- Keeps a 39 g ball-shaped desk gadget from sliding, and gives it a base to stand on.
- Datum: the desk. The case has a round recess whose flat floor lies 0.8 mm up and measures 17.3 mm across; its side flares outward to a flat rim 0.4 mm up.
- The rim must not touch the desk.
- Unplugged, the centre of mass is about 3 mm behind the recess's middle and 23.5 mm up (estimate); the plug moves it about 2 mm further back. The gadget must stand on a shelf 5° out of level.
- Indoor desks, painted or varnished.
- 20,000 a year, fitted by hand.

A plain disc does this job, so it is die-cut from self-adhesive EPDM sheet and needs no mould. At 0.8 mm thick it fills the height from the recess's floor to the desk and stands 0.4 mm proud of the case's rim, so only rubber touches the desk.

The diameter decides when the gadget tips. At 17 mm it leaves 0.15 mm of play all round for placing by hand. Its rear edge is 8.5 − 3 = 5.5 mm behind the centre of mass, which gives a tipping angle of atan(5.5/23.5) = 13° unplugged, and about 8° with the plug in, against the 5° asked.

The model, in CadQuery:

```python
"""Foot pad."""

import cadquery as cq

PAD_D, PAD_T = 17, 0.8

result = cq.Workplane("XY").circle(PAD_D / 2).extrude(PAD_T)
```
